A bench slide has a long bed under a loose aluminium cover of about 1.5 kg, and at the end away from the motor something must close the bed and hold up the cover, also when a person leans on it. Taking heights from the bed's underside and widths from its centreline, the bed is 135 mm wide and offers M4 threads in its end face at ±62.5 mm, 6.5 and 37 mm up. The cover is 135 mm wide over 3 mm skirts that reach down to 51 mm; its flat ledges, from ±40 mm outward, have their underside at 67 mm, its crown at 71 mm within ±31 mm, with a slope between, and two M3 countersunk screws come down through it at ±53.5 mm, 4 mm out from the bed's end. Spatter and dust are about, and 300 are made a year.

The plate has two jobs, a lid for the bed and a seat for the cover, and no precise alignment to keep. So it has no pilot: four M4 screws in clearance holes locate it well enough.

It is milled from 10 mm 6061 plate and anodised. The thickness comes from the cover screws. An M3 thread centred 4 mm from the inner face then has 2.5 mm of metal to that face and 4.5 mm to the outer one, and it goes 7 mm deep.

The cover rests on the two ledges at 67 mm. The middle rises to 70.8 mm, 0.2 mm under the crown, which closes the opening without lifting the cover off its seats. Above 50.8 mm the sides are cut back to ±64.1 mm, so the skirts hang outside with 0.4 mm clearance.

The M4 heads are sunk 4.5 mm, which puts them just below the face, where nothing catches on them.

CAD program (build123d, mm):

```python
"""End plate. Its outer face lies at x = 0, and the bed's end at x = -10."""

import math
from build123d import *

PITCH = {2.5: 0.45, 3: 0.5, 4: 0.7, 5: 0.8, 6: 1, 8: 1.25}
TAP_DRILL = {2.5: 2.05, 3: 2.5, 4: 3.3, 5: 4.2, 6: 5, 8: 6.8}
CLEAR = {2.5: 2.9, 3: 3.4, 4: 4.5, 5: 5.5, 6: 6.6}
CBORE = {2.5: 5, 3: 6, 4: 7.5, 5: 9.5}


def grid(xs, ys):
    return [(x, y) for x in xs for y in ys]


def both(v):
    return (-v, v)


LENGTH, WIDTH = 1340, 135
SIDE = WIDTH / 2
END_PLATE_T = 10
PORTS = grid(both(62.5), (6.5, 37))  # end plate screws (y, z)
PORT_SINK = 4.5
SKIRT_Z, COVER_Z, CROWN_Z = 51, 70, 73
CROWN_Y, CROWN_FOOT_Y = 31, 39
COVER_WALL, COVER_SHOULDER, SKIRT_T = 2, 3, 3
COVER_SEAT_Z = COVER_Z - COVER_SHOULDER
COVER_SCREW_X, COVER_SCREW_Y, COVER_THREAD = 664, 53.5, 7
COVER_PLAY = 0.2


def rounded(corners):
    """A closed outline through corners (u, v) or (u, v, radius), as (start, end, centre or None, turn) for each line and arc."""
    bends = []
    for before, here, after in zip(corners[-1:] + corners[:-1], corners, corners[1:] + corners[:1]):
        at, radius = Vector(*here[:2]), here[2] if len(here) > 2 else 0
        back, on = (Vector(*before[:2]) - at).normalized(), (Vector(*after[:2]) - at).normalized()
        half = math.radians(back.get_angle(on)) / 2
        leg = radius / math.tan(half)
        centre = at + (back + on).normalized() * (radius / math.sin(half)) if radius else None
        bends.append((at + back * leg, at + on * leg, centre, 1 if on.cross(back).Z > 0 else -1))
    path = []
    for bend, following in zip(bends, bends[1:] + bends[:1]):
        if bend[2] is not None:
            path.append(bend)
        if (following[0] - bend[1]).length > 1e-6:
            path.append((bend[1], following[0], None, 0))
    return path


def outline(corners, plane=Plane.XY):
    with BuildSketch(plane) as sketch:
        with BuildLine():
            for start, end, centre, _ in rounded(corners):
                if centre is None:
                    Line(start, end)
                else:
                    ThreePointArc(start, centre + ((start + end) / 2 - centre).normalized() * (start - centre).length, end)
        make_face()
    return sketch.sketch


def symmetric(half):
    """The corners of the +u half, from the bottom up, and their mirror images."""
    return half + [(-c[0], *c[1:]) for c in reversed(half)]


def drill_depth(size, depth):
    return depth + 3 * PITCH[size]


def tapped(size, depth):
    Hole(size / 2, depth)
    Hole(TAP_DRILL[size] / 2, drill_depth(size, depth))


def plate_outline():
    """The plate's outline (y, z), before the rebates for the cover's skirts."""
    return symmetric([(SIDE, 0, 0.5), (SIDE, COVER_SEAT_Z), (CROWN_FOOT_Y + 0.8, COVER_SEAT_Z, 6), (CROWN_Y + 0.2, CROWN_Z - COVER_WALL - COVER_PLAY, 3)])


PLATE_NECK_Y, PLATE_NECK_Z = SIDE - SKIRT_T - 2 * COVER_PLAY, SKIRT_Z - COVER_PLAY
PLATE_SCREW_X = COVER_SCREW_X - LENGTH / 2
thickness = END_PLATE_T

with BuildPart() as plate:
    extrude(outline(plate_outline(), Plane.YZ), thickness, dir=(-1, 0, 0))
    with Locations(*[(0, y, PLATE_NECK_Z) for y in both(PLATE_NECK_Y + 5)]):
        Box(4 * thickness, 10, 30, align=(Align.CENTER, Align.CENTER, Align.MIN), mode=Mode.SUBTRACT)
    with Locations(Plane.YZ), Locations(*PORTS):
        CounterBoreHole(CLEAR[4] / 2, CBORE[4] / 2, PORT_SINK)
    with Locations(*[(PLATE_SCREW_X, y, COVER_SEAT_Z) for y in both(COVER_SCREW_Y)]):
        tapped(3, COVER_THREAD)

result = plate.part
```
